When a robot's shoulder runs past its range at full speed, a flat lug on the arm strikes two of these parts end-on and must be stopped by them. Each screws onto an M6 stud that stands 7 mm out of a flat steel seat, the studs are 32 mm apart, and the lug should make contact 45 mm from the seat. Each has to take 1.7 kJ within 20 mm of travel, push back with no more than 130 kN, and not throw the arm back; it is thrown away after one hit, so it must be cheap, and 800 are needed a year.

A spring or rubber block gives its energy back, so this part absorbs it by being crushed. Half-hard 1050 aluminium, temper H14, flows at about 130 MPa on average; annealed bar is too soft to take the energy in 20 mm. A slug 25 mm across and 45 mm long has 22,100 mm3. Shortened by 20 mm, it takes 22,100 x 130 x ln(45/25) = 1.7 kJ.

By then its section has grown to 884 mm2, and at about 145 MPa it pushes with 128 kN. Mild steel of the same size would push about three times as hard. The length is 1.8 diameters, short enough to squash rather than fold.

At full stroke it has swollen to about 33.5 mm, so two neighbours touch in the last 2 or 3 mm.

It is turned from bar, faced at both ends so that it is struck flat, chamfered 0.8 mm and tapped M6, 10 mm deep. It needs no coating.

The part in CadQuery (millimetres):

```python
"""Crush slug."""

import math
import cadquery as cq

LEAD = 0.8  # lead-in chamfer
POINT = 140  # angle of the drill's point: carbide

SLUG_D = 25
SLUG_L = 45
TAP_D, TAP_PITCH, TAP_DRILL = 6, 1, 5  # M6
TAP_DEPTH = 10


def tapped_hole(d, pitch, drill, depth):
    """A blind tapped hole, going up from the origin."""
    r, core = d / 2, drill / 2
    end = depth + 3 * pitch  # how deep the full diameter of the drill goes
    tip = end + core / math.tan(math.radians(POINT / 2))
    return (
        cq.Workplane("XZ")
        .polyline([(0, 0), (r, 0), (r, depth), (core, depth), (core, end), (0, tip)])
        .close()
        .revolve(360, (0, 0), (0, 1))
    )


slug = (
    cq.Workplane("XY")
    .circle(SLUG_D / 2)
    .extrude(SLUG_L)
    .faces("<Z or >Z")
    .edges()
    .chamfer(LEAD)
    .cut(tapped_hole(TAP_D, TAP_PITCH, TAP_DRILL, TAP_DEPTH))
)

result = slug
```
